- Shields the wearer's thigh and clothes from a metal leg socket. It carries no working load.
- Datum: the socket's hinge pin, measuring down the leg.
- The socket is 86 mm long and 13 mm thick. Its thigh-side face is flat from 23 mm down to its end; above that it flares toward the thigh.
- It is 38 mm wide, but narrows to 30 mm between 22 and 69 mm, with inside corners of 5.5 mm radius.
- A flat strut leaves the socket's lower end and slides 40 mm.
- The cover must sit close, locate itself for fixing, and not widen the socket.
- It meets sweat, rain and wiping.
- 2,000 a year, the same piece for left and right.

With no load to carry, this can be a thin shell: 1.8 mm of PC-ABS, moulded in one simple tool that parts along the face lying on the socket.

It starts 3 mm below the pin, just short of the flare's top edge, and follows the flare's slope, 0.5 mm off the metal, down to 24 mm. From there it lies flat. Two skirts, 8 mm high, reach into the socket's narrow part with 0.1 mm of play a side, and keep the cover from shifting sideways while its adhesive sets. Along the leg, pressed flat, it can still move about 1 mm either way before it meets the flare or the socket's lower corners, which does no harm. The cover is 37 mm wide, within the socket's 38 mm.

The skirts end 63.5 mm down, where the socket's corner radius begins, so they don't ride up on it. Past the socket's end the cover runs on for 14 mm as a lip, over the metal edge where the strut comes out. The lip keeps the full width for 1.7 mm, so that the edge's square corners stay covered even if the cover is glued 1 mm high, and then tapers to 14 mm. It leans 14° toward the thigh.

A cover only 24 mm wide at that edge would leave 7 mm and a square corner bare on each side, where they can rub the thigh or catch clothes. At 37 mm, 0.5 mm a side is left, 1.8 mm behind the cover's face.

The flare needs covering too. It stands up to 5 mm nearer the thigh than the flat face, so 3.2 mm beyond a flat 1.8 mm cover that stopped below it, and would meet the thigh first. Only the last 3 mm up to the pin's height stay bare, to keep the hinge free, and they lie 2 mm behind the cover's foremost edge. That edge is bevelled, so that clothes slide over it.

The skirts have 1.5° of draft. They are as thick as the shell, so they may leave faint sink marks on its thigh side, which do no harm. The cover is symmetric, so one mould serves both legs.

CAD program (CadQuery, mm):

```python
"""Socket cover. A guard between the socket and the thigh, which carries no load; its skirts lie in the socket's waist.

y runs up the leg from the hinge pin, so the cover lies at negative y. z = 0 is the face on the socket, and the thigh is toward -z.
"""

import math
import cadquery as cq

SIDES = (1, -1)
SLIDE_PLAY = 0.2
SOCKET_W, SOCKET_T, SOCKET_L, SOCKET_BLEND = 38, 13, 86, 5.5
EAR_FLARE, EAR_LAND, EAR_OUT = 22, 2.5, 11.5  # the flare's foot and top edge below the pin, and how far that edge stands from the pin toward the thigh
FLARE_SLOPE = (EAR_OUT - SOCKET_T / 2) / (EAR_FLARE - EAR_LAND)
WAIST_W = 30
COLLAR_L = 17
GUARD_T, GUARD_W, GUARD_TIP_W, GUARD_L, GUARD_LEAN = 1.8, 37, 14, 14, 14
GUARD_TOP, GUARD_BEND, GUARD_PAST = 3, EAR_FLARE + 2, 3  # top and bend below the pin, and how far the full width runs past the socket's end before its corners are rounded, which takes 1.3 of it
SKIRT_H, SKIRT_L = 8, 30
DRAFT = 1.5


def tan(angle):
    return math.tan(math.radians(angle))


def both_sides(half):
    """A symmetric outline from its half."""
    return half + [(-x, y) for x, y in reversed(half) if x]


def guard_profile(lift):
    """(y, z) along the cover's face on the socket, or that far toward the thigh."""
    top = 1 - GUARD_TOP - lift  # a slanting end, of which the outline leaves a bevel toward the thigh
    return [(top, -lift - (GUARD_BEND + top) * FLARE_SLOPE), (-GUARD_BEND, -lift), (-SOCKET_L - 1, -lift), (-SOCKET_L - 1 - 3 * GUARD_L, -lift - 3 * GUARD_L * tan(GUARD_LEAN))]


skirt, step = WAIST_W / 2 + SLIDE_PLAY / 2 + GUARD_T / 2, COLLAR_L - SOCKET_L + SOCKET_BLEND  # the skirts' middle and lower end
outline = (
    cq.Workplane("XY")
    .polyline(both_sides([(GUARD_TIP_W / 2, -SOCKET_L - GUARD_L), (GUARD_W / 2, -SOCKET_L - GUARD_PAST), (GUARD_W / 2, -GUARD_TOP)]))
    .close()
    .extrude(-SOCKET_T)
    .edges("|Z")
    .fillet(3)
)
skirts = (
    cq.Workplane("XY")
    .pushPoints([(side * skirt, step + SKIRT_L / 2) for side in SIDES])
    .rect(GUARD_T, SKIRT_L)
    .extrude(SKIRT_H, taper=DRAFT)
)
cover = (
    cq.Workplane("YZ")
    .polyline(guard_profile(0) + guard_profile(GUARD_T)[::-1])
    .close()
    .extrude(SOCKET_W, both=True)
    .intersect(outline)
    .union(skirts)
)

result = cover
```
